- Top of a long machine cabinet: it carries the operator's console and surrounds a lifting column.
- Datum: the cabinet's console end (x = 0) and its middle line. The cabinet is 300 mm wide.
- Rails below with M6 nuts: x = 300, 560, 760 and 1,200, y = ±127 mm.
- Console, about 15 kg, on four M6 at x = 121 and 207, y = ±85. A bundle of cables rises into it at x = 159.
- The lift's head, 290 x 220 mm, moves vertically at x = 1,017 to 1,307. No finger may fit beside it.
- A removable cover carries on from x = 1,291.
- A separate rim, 3 mm thick and 35 mm high, is bent round the console end and welded under this sheet.
- A 130 x 150 mm lid at x = 915 has M4 screws 106 x 126 mm apart; their nuts are welded under this sheet.
- People lean on the console with about 200 N.
- Dry hall; 100 a year.

Leaning on the console loads the sheet between the cabinet's rails, so I use 3 mm S235 and bend both long sides down. The flanges make a shallow channel 310 mm wide and 38 mm high, which also hides the rails above the cabinet's side panels.

The lift's opening leaves 3 mm around the moving head. It runs out through the deck's end at x = 1,289, and the removable cover closes the rest after a 2 mm seam. On each side a strip of 42 mm remains, enough for the screws at y = ±127.

An 80 mm hole passes the console's cables. Under the lid an 82 x 102 mm opening lets a hand in. Outline and holes are cut by laser in one pass, before the two bends. The side flanges stop 60 mm from the console end, where the corners are rounded.

The model, in OpenSCAD:

```openscad
// Deck; z = 0 is the floor, 850 below its top.

$fn = 96;
eps = 0.01;

CLEAR_4 = 4.5;
CLEAR_6 = 6.6;
ARM_X = 1207;
CAB_W = 300;
DECK_Z = 850;
DECK_T = 3;
RIM_Z = 812;
CORNER_R = 20;
SKIN_T = 2;
RAIL_BOLT_Y = 127;
SIDE_Y = CAB_W / 2;
DECK_SCREWS = [300, 560, 760, 1200];
DECK_SEAM = 1290;
DECK_GAP = 2;
DECK_LID = [130, 150];
LID_X = 915;
LID_EDGE = 12;
COLUMN_X = [66, 232];
TOP_X = [-190, 100];
TOP_W = 220;

DECK_Y = SIDE_Y + 2 + DECK_T;
DECK_END = 60;
RIM_R = CORNER_R + SKIN_T + 2;
CONSOLE_BOLTS_X = [COLUMN_X[0] + 55, COLUMN_X[1] - 25];
CONSOLE_BOLTS_Y = 85;
CONSOLE_WAY = [(COLUMN_X[0] + COLUMN_X[1]) / 2 + 10, 0];
LID_SCREWS = [DECK_LID[0] / 2 - LID_EDGE, DECK_LID[1] / 2 - LID_EDGE];

FLAT_Y = DECK_Y - 2 * DECK_T;  // where the bends begin
END_X = -2 - DECK_T / 2;
NOTCH_X = DECK_END - 4;

module rounded(size, r) {
    offset(r = r) offset(delta = -r) square(size, center = true);
}

module holes(xs, y, d) {
    for (x = xs, side = [-1, 1])
        translate([x, side * y]) circle(d = d);
}

// The section of the sheet, bent down along both sides.
module bent_strip() {
    module core() {
        translate([-FLAT_Y, RIM_Z])
            square([2 * FLAT_Y, DECK_Z - 2 * DECK_T - RIM_Z]);
    }
    intersection() {
        difference() {
            offset(r = 2 * DECK_T) core();
            offset(r = DECK_T) core();
        }
        translate([-DECK_Y - 1, RIM_Z])
            square([2 * DECK_Y + 2, DECK_Z - RIM_Z + 1]);
    }
}

// The flat end, notched where the side bends stop.
module deck_end() {
    y = DECK_Y - DECK_T / 2;
    intersection() {
        translate([END_X + DECK_END, 0])
            rounded([2 * DECK_END, 2 * y], RIM_R + DECK_T / 2);
        translate([END_X - 1, -DECK_Y])
            square([NOTCH_X - END_X + 1, 2 * DECK_Y]);
    }
    translate([NOTCH_X - 1, -FLAT_Y])
        square([DECK_END - NOTCH_X + 2, 2 * FLAT_Y]);
}

module openings() {
    translate([ARM_X + (TOP_X[0] + TOP_X[1]) / 2, 0])
        rounded([TOP_X[1] - TOP_X[0] + 6, TOP_W + 6], 7);  // 3 round the lift's head
    translate(CONSOLE_WAY) circle(r = 40, $fn = 192);
    holes(DECK_SCREWS, RAIL_BOLT_Y, CLEAR_6);
    holes(CONSOLE_BOLTS_X, CONSOLE_BOLTS_Y, CLEAR_6);
    translate([LID_X, 0])
        rounded([DECK_LID[0] - 4 * LID_EDGE, DECK_LID[1] - 4 * LID_EDGE], 10);
    holes([LID_X - LID_SCREWS[0], LID_X + LID_SCREWS[0]], LID_SCREWS[1], CLEAR_4);
}

module deck_sheet() {
    difference() {
        union() {
            translate([DECK_END, 0, 0])
                rotate([90, 0, 90])
                    linear_extrude(DECK_SEAM - DECK_GAP / 2 - DECK_END)
                        bent_strip();
            translate([0, 0, DECK_Z - DECK_T])
                linear_extrude(DECK_T)
                    deck_end();
        }
        translate([0, 0, DECK_Z - DECK_T - eps])
            linear_extrude(DECK_T + 2 * eps)
                openings();
    }
}

deck_sheet();
```
